A spray drone carries its battery and payload on a tray between four legs. One of these parts on each leg holds a corner.

- The leg is a 20 mm tube, 20° off vertical with its foot outward. Datum: a point on its axis, where a 3.1 mm hole crosses the tube, square to the plane in which it leans.
- The tray's M5 screw comes from below, 24 mm inboard of the datum. The tray's top face lies 24 mm beneath the datum.
- The tray is 3 mm aluminium sheet and spans 326 mm between screws, so it sags under load and pries at its ends.
- All four share 290 N, and 2.84 times that at full thrust.
- The tray is exchanged for a tank again and again, so the thread must last.
- The part is set at the right height without measuring, and can be taken off the leg.
- Wet, dusty, up to 45 °C. 12,000 a year.

The direct load is small: 290 / 4 = 73 N, or 206 N at full thrust. The sagging tray is worse. It bears on the foot's heel, 8 mm outboard of the screw, and levers the screw down. I estimate 710 N of pull at rated load and 2,020 N at full thrust, to be tested.

So the thread is a brass insert, 12 mm long, in a boss 13 mm high. The boss keeps its 12 mm width into the body, which is an I-section, 16 mm wide with a 3 mm web. It joins a 46 mm collar that two M3 screws clamp on the leg. The neck beside the boss remains the weak spot. A 3.1 mm cross hole takes a setting peg.

Glass-filled nylon is moulded with the parting through the collar's slit and cores along the leg. The insert's hole must be square to the foot, 20° off those cores, so it is drilled.

CAD program (FreeCAD, mm):

```python
"""Tray bracket."""

import FreeCAD as App
import Part
from FreeCAD import Vector
import math

DRAFT = 0.7
LEAN = math.tan(math.radians(DRAFT))
M3_CLEAR = 3.4
INSERT_OVER = 1.0  # a heat-set insert's hole is this much over its thread
LEG_D = 20
LEG_LEAN = 20
SKID_X = 286
FOAM_D = 38
SKID_Z = FOAM_D / 2
COLLAR_D, SLIT, EAR_X, EAR_R, EAR_SEAT = 26, 1.6, 16.6, 4.9, 4.5
BRACKET_Z, BRACKET_LENGTH, BRACKET_EARS = 291, 46, (-12.5, 6.5)
BRACKET_W, BRACKET_WALL, BRACKET_SOLE, BRACKET_BOSS, BRACKET_BOSS_D = 16, 3, 4, 13, 12
BRACKET_HANGER, BRACKET_HEEL = 3.5, 8  # outboard of the tray's screw: the hanger's toe, and the heel that the loaded tray bears on
SETTING_HOLE = 3.1
TRAY_TOP = 267
TRAY_SCREW_X = 163
LEG_SLOPE = math.radians(LEG_LEAN)
BRACKET_X = SKID_X - (BRACKET_Z - SKID_Z) * math.tan(LEG_SLOPE)

ORIGIN = Vector(0, 0, 0)
X, Y, Z = Vector(1, 0, 0), Vector(0, 1, 0), Vector(0, 0, 1)


def turned(point, angle):
    a = math.radians(angle)
    return (point[0] * math.cos(a) - point[1] * math.sin(a), point[0] * math.sin(a) + point[1] * math.cos(a))


def rounded(points, radii, z=0, inset=0):
    """A counterclockwise polygon with a radius of its own at each corner, drawn in by inset."""
    points = [Vector(px, py, z) for px, py in points]
    corners = []
    for before, here, after, r in zip([points[-1], *points], points, [*points[1:], points[0]], radii):
        a, b = (before - here).normalize(), (after - here).normalize()
        m, n = Vector(a.y, -a.x, 0), Vector(-b.y, b.x, 0)
        corner = here + (m + n) * (inset / (1 + m.dot(n)))
        if r:
            r -= inset
            half = a.getAngle(b) / 2
            middle = (a + b).normalize() * (r * (1 / math.sin(half) - 1))
            corners.append([corner + a * (r / math.tan(half)), corner + middle, corner + b * (r / math.tan(half))])
        else:
            corners.append([corner])
    edges = []
    for here, after in zip(corners, [*corners[1:], corners[0]]):
        if len(here) == 3:
            edges.append(Part.Arc(*here).toShape())
        edges.append(Part.LineSegment(here[-1], after[0]).toShape())
    return Part.Wire(edges)


def tapered(points, radii, start, amount, draft):
    """A drafted body from a profile in x and z, drawn out towards -y from y = -start."""
    inset = abs(amount) * math.tan(math.radians(draft))
    wires = [rounded(points, radii, start), rounded(points, radii, start + amount, inset)]
    return Part.makeLoft(wires, True, True).rotated(ORIGIN, X, 90)


def rod(start, way, d, length):
    return Part.makeCylinder(d / 2, length, Vector(*start), way)


def both_ways(points, half, draft=DRAFT):
    """A profile on the parting plane, drawn out to both sides with draft."""
    radii = [0] * len(points)
    return tapered(points, radii, 0, half, draft).fuse(tapered(points, radii, 0, -half, draft)).removeSplitter()


def upright(plan, z0, z1):
    return Part.Face(plan).extrude(Vector(0, 0, z1 - z0)).translated(Vector(0, 0, z0))


def leaf(plan, z0, z1):
    """A plate of that plan with a level lower face, thinning away from y = 0."""
    reach = 60
    high = z1 - reach * LEAN
    gable = [(-reach, z0), (reach, z0), (reach, high), (0, z1), (-reach, high), (-reach, z0)]
    plate = Part.Face(Part.makePolygon([Vector(-reach, y, z) for y, z in gable])).extrude(Vector(2 * reach, 0, 0))
    return plate.common(upright(plan, z0 - 1, z1 + 1))


def clamp_ears(heights):
    """Lugs for the screws that draw a slit collar shut; the nuts sink into their -y ends."""
    ears = []
    for z in heights:
        shape = [(8, z - EAR_R), (EAR_X + EAR_R, z - EAR_R), (EAR_X + EAR_R, z + EAR_R), (8, z + EAR_R)]
        radii = [0, EAR_R - 0.2, EAR_R - 0.2, 0]
        ears.append(tapered(shape, radii, 0, EAR_SEAT + 2.2, 1).fuse(tapered(shape, radii, 0, -EAR_SEAT, 1)))
    return ears[0].fuse(ears[1:]).removeSplitter()


def screw_way(x, z, seat):
    """A clearance hole along y, with a seat for the head at +y and a hexagon pocket for the nut at -y."""
    hole = rod((x, -seat, z), Y, M3_CLEAR, 2 * seat)
    head = Part.makeCone(3.1, 3.2, 6, Vector(x, seat, z), Y)
    r = 2.8 / math.cos(math.radians(30))
    angles = [math.radians(30 + 60 * i) for i in range(6)]
    hexagon = [(x + r * math.cos(a), z + r * math.sin(a)) for a in angles]
    nut = tapered(hexagon, [0] * 6, seat, 6, -1)
    return hole.fuse([head, nut])


def collar_bore(z0, z1, slit_to):
    """The seat for a leg from its mouth at z0 to z1, and the slit."""
    lead = 0.7
    profile = [(0, z0), (LEG_D / 2 + 0.7, z0), (LEG_D / 2, z0 + lead), (LEG_D / 2, z1), (0, z1), (0, z0)]
    bore = Part.Face(Part.makePolygon([Vector(r, 0, z) for r, z in profile])).revolve(ORIGIN, Z, 360)
    thin = SLIT / 2 - abs(slit_to - z0) * LEAN * 0.75
    slit = [(-SLIT / 2, z0), (SLIT / 2, z0), (thin, slit_to), (-thin, slit_to), (-SLIT / 2, z0)]
    slit = Part.Face(Part.makePolygon([Vector(0, y, z) for y, z in slit])).extrude(Vector(EAR_X + EAR_R + 1, 0, 0))
    return bore.fuse(slit).removeSplitter()


def setting_hole(z):
    """Across a fitting and its tube, along y."""
    return rod((0, -COLLAR_D, z), Y, SETTING_HOLE, 2 * COLLAR_D)


def leg_tilt(shape):
    return shape.rotated(ORIGIN, Y, -LEG_LEAN)


def gate_pad(at):
    """A pip on a flange's end that takes the mould's gate, square to the leg."""
    return leg_tilt(Part.makeCone(1.3, 1.6, 2.5, ORIGIN, X)).translated(Vector(*at))


BRACKET_FOOT = (TRAY_SCREW_X - BRACKET_X, 0, TRAY_TOP - BRACKET_Z)
BRACKET_GATE = (BRACKET_FOOT[0] - 9.4, 0, BRACKET_FOOT[2] + 1.4)


def bracket_bore():
    return leg_tilt(collar_bore(-BRACKET_LENGTH / 2, BRACKET_LENGTH / 2, BRACKET_LENGTH / 2))


def tray_bracket_blank():
    """A block that runs full width into the collar, with a pocket in each side: sole and hanger are the flanges of its web."""
    x, _, z = BRACKET_FOOT
    beside_leg = lambda r, s: turned((-r, s), LEG_LEAN)
    at_height = lambda r, level: beside_leg(r, (level + r * math.sin(LEG_SLOPE)) / math.cos(LEG_SLOPE))
    inside, skin, hanger, sole, top = LEG_D / 2 - 1, COLLAR_D / 2, x + BRACKET_HANGER, z + BRACKET_SOLE, z + BRACKET_BOSS - 0.5
    block = [(x, z + 0.2), at_height(inside, z + 0.2), beside_leg(inside, 6), beside_leg(skin + 0.3, 4), (hanger, top), (hanger, sole - 1), (x, sole - 1)]
    pocket = [(hanger + BRACKET_WALL, sole), at_height(inside + 2, sole), beside_leg(inside + 2, 1.5), (hanger + BRACKET_WALL, top - 0.6)]
    half, heel, boss_r = BRACKET_W / 2 - 0.3, x + BRACKET_HEEL, BRACKET_BOSS_D / 2
    foot = rounded([(x - 8, -half), (heel, -half), (heel + 0.3, 0), (heel, half), (x - 8, half), (x - 8.3, 0)], [4, 0, 0, 0, 4, 0])
    # the insert's boss keeps its full width into the hanger
    boss = rounded([(x - boss_r, -boss_r), (hanger + 2, -boss_r), (hanger + 2, boss_r), (x - boss_r, boss_r)], [boss_r - 0.2, 0, 0, boss_r - 0.2])
    pockets = [tapered(pocket, [1.2] * 4, way * BRACKET_WALL / 2, way * BRACKET_W / 2, -1) for way in (1, -1)]
    bracket = both_ways(block, BRACKET_W / 2).cut(pockets)
    collar = rod((0, 0, -BRACKET_LENGTH / 2), Z, COLLAR_D, BRACKET_LENGTH)
    bracket = bracket.fuse([leg_tilt(collar), leg_tilt(clamp_ears(BRACKET_EARS))]).removeSplitter()
    bracket = bracket.fuse([leaf(foot, z, sole), gate_pad(BRACKET_GATE), upright(boss, z, z + BRACKET_BOSS)]).removeSplitter()
    for tool in [bracket_bore(), leg_tilt(setting_hole(0)), *(leg_tilt(screw_way(EAR_X, s, EAR_SEAT)) for s in BRACKET_EARS)]:
        bracket = bracket.cut(tool)
    return bracket.removeSplitter()


insert_hole = rod(BRACKET_FOOT, Z, 5 + INSERT_OVER, BRACKET_BOSS)
result = tray_bracket_blank().cut(insert_hole).removeSplitter()
Part.show(result)
```
